This part closes the sealed body of a panel-washing robot at the bottom and the rear. Datum: x runs back from the front wall's inner face, y from the mid-plane, z up from the body's underside.

- Side walls: inner faces 272 mm apart. Top sheet: underside at z 130. Rear face: x 641.
- On the bottom: electrics tray, M4 at x 15 and 233, y ±74; two batteries, 15 kg together, on M6 bolts at x 425, y ±32; M12 drains at x 23 and 616, y 0.
- On the rear, as (y, z): switch 22 x 30 at (-100, 100); meter 46 x 24 at (92, 103); M16 stop button (-62, 50); M12 vent (108, 38); M16 cable gland (0, 66); sensor bracket, M4, (±27, 93.5).
- M8 rope eye at (62, 38): 1,000 N rearward, through a 50 mm square backing plate.
- Rain, wash water and sun.
- 200 a year.

Bottom and rear wall meet where water collects, so I make them from one sheet with one bend and leave no seam there. It is 3 mm 5052, which bends to an inside radius of 3 mm and welds well. At 272 mm wide it fits between the side walls, and its free edges butt against walls, front and top for a continuous TIG weld.

All openings are laser-cut in the flat, so a change of switch or meter needs no tool. Drains, button, vent and gland get 0.3 mm over their thread. The sensor bracket's holes are 5.4 mm, for self-clinching M4 nuts pressed in from inside, because 3 mm of aluminium gives an M4 thread too little hold. The tray and battery bolts pass through plain holes of 4.5 and 6.6 mm.

The rope's backing plate spreads 1,000 N over the sheet; I would still proof-test that pull. Powder coat follows after welding.

The part in CadQuery (millimetres):

```python
"""Floor. Here x = 0 lies 63 behind the front wall's inner face, and z = 0 lies 22 below the body's underside."""

import cadquery as cq

SIDES = (-1, 1)  # left, right
CLEAR = {3: 3.4, 4: 4.5, 5: 5.5, 6: 6.6, 8: 9}  # ISO 273 medium holes
CLINCH = {3: (4.2, 6.3, 1.5), 4: (5.4, 7.9, 2), 6: (8.7, 11, 4)}  # self-clinching nuts: hole, body, height
HALF = 140
FRONT = -66
REAR = 578
DECK = 155
BOTTOM = 22
SKIN = 3
WALL = 4
INSIDE = HALF - WALL
SWITCH_AT, METER_AT, STOP_AT, EYE_AT, VENT_AT = (-100, 122), (92, 125), (-62, 72), (62, 60), (108, 60)  # y, z on the rear wall
SWITCH_CUT = (22, 30)
METER_CUT = (46, 24)
STOP_D = 16
VENT_D = 12
REAR_SENSOR_Z = 105
GLAND_D = 16
DRAIN_D, DRAINS = 12, [(-40, 0), (553, 0)]  # on a slope, one end of the floor or the other is lowest
SENSOR_DY = 27
SENSOR_DZ = 10.5
SENSOR_LEAD = -17
BATTERY_X = 362
BATTERY_BOLTS = [(0, s * 32) for s in SIDES]
TRAY_FEET = [(x, s * 74) for x in (-48, 170) for s in SIDES]

part = (
    cq.Workplane("XZ")
    .polyline([
        (REAR, DECK - SKIN),
        (REAR, BOTTOM),
        (FRONT + SKIN, BOTTOM),
        (FRONT + SKIN, BOTTOM + SKIN),
        (REAR - SKIN, BOTTOM + SKIN),
        (REAR - SKIN, DECK - SKIN),
    ])
    .close()
    .extrude(INSIDE, both=True)
)
part = part.edges("|Y").edges(cq.selectors.NearestToPointSelector((REAR, 0, BOTTOM))).fillet(2 * SKIN)
part = part.edges("|Y").edges(cq.selectors.NearestToPointSelector((REAR - SKIN, 0, BOTTOM + SKIN))).fillet(SKIN)

part = (
    part.copyWorkplane(cq.Workplane("XY", origin=(0, 0, BOTTOM)))
    .pushPoints(TRAY_FEET)
    .circle(CLEAR[4] / 2)
    .cutBlind(SKIN)
    .pushPoints([(BATTERY_X, y) for _, y in BATTERY_BOLTS])
    .circle(CLEAR[6] / 2)
    .cutBlind(SKIN)
    .pushPoints(DRAINS)
    .circle((DRAIN_D + 0.3) / 2)
    .cutBlind(SKIN)
)

part = part.copyWorkplane(cq.Workplane("YZ", origin=(REAR, 0, 0)))
for place, cut in ((SWITCH_AT, SWITCH_CUT), (METER_AT, METER_CUT)):
    part = part.pushPoints([place]).rect(*cut).cutBlind(-SKIN)
for place, d in ((STOP_AT, STOP_D + 0.3), (VENT_AT, VENT_D + 0.3), (EYE_AT, CLEAR[8]), ((0, REAR_SENSOR_Z + SENSOR_LEAD), GLAND_D + 0.3)):
    part = part.pushPoints([place]).circle(d / 2).cutBlind(-SKIN)
part = (
    part.pushPoints([(s * SENSOR_DY, REAR_SENSOR_Z + SENSOR_DZ) for s in SIDES])
    .circle(CLINCH[4][0] / 2)
    .cutBlind(-SKIN)
)

result = part
```
